An auger gathers silt along a floor and carries it to the middle, where a pump takes it. One half of it needs a right-hand screw; this part is one turn of that screw.
- Tube: 76 mm in diameter.
- Sweep: 200 mm in diameter; the two flat plates of a fixed screen come within 5 and 9 mm of it.
- Three turns follow one another, from 62 to 527 mm from the auger's middle.
- Speed 115 rpm; this half should move at least 25 m³/h when full.
- The drive stalls at 600 N m, which is 6 kN at the rim.
- Grit and stones in acid water.
- 150 a year.

Three turns in 465 mm fix the pitch at 155 mm. One turn then moves π/4 × (0.2² - 0.076²) × 0.155 = 4.2 litres, which at 115 rpm is 29 m³/h, above the 25 asked for.

Each turn is a ring of 6 mm S235, cut by laser and pressed to the screw's shape. Mild steel takes this pressing and welds readily to the tube. It isn't a wear steel, so the rim will wear in grit and is to be watched.

The inner edge is 76.3 mm across and slips over the tube. The turn covers 358°, and the weld closes the last 2° to the next one. The outer edge is plain and concentric, so its least gaps to the screen's two plates stay at 5 and 9 mm as it turns; away from these two lines the gap to the flat plates is wider.

CAD program (CadQuery, mm):

```python
"""Flight right hand. z runs along the tube, away from the auger's middle; z = 0 is the start of the turn, 62, 217 or 372 mm from that middle."""

import math
import cadquery as cq

SLIP = 0.3
AUGER_D = 200
AUGER_TUBE = (76, 6)
FLIGHT_PITCH = 155
FLIGHT_T = 6

FLIGHT_TURN = 358  # degrees of one pressed ring; the weld closes the rest


def flight_rise(r):
    """Half the flight's thickness, measured along the axis at radius r."""
    return FLIGHT_T / 2 * math.hypot(1, FLIGHT_PITCH / (2 * math.pi * r))


radii = [(AUGER_TUBE[0] + SLIP) / 2, 60, AUGER_D / 2]
section = [(r, -flight_rise(r)) for r in radii] + [(r, flight_rise(r)) for r in radii[::-1]]
path = cq.Wire.makeHelix(FLIGHT_PITCH, FLIGHT_PITCH * FLIGHT_TURN / 360, AUGER_D / 2)
turn = cq.Workplane("XZ").polyline(section).close().sweep(path, isFrenet=True)

result = turn
```
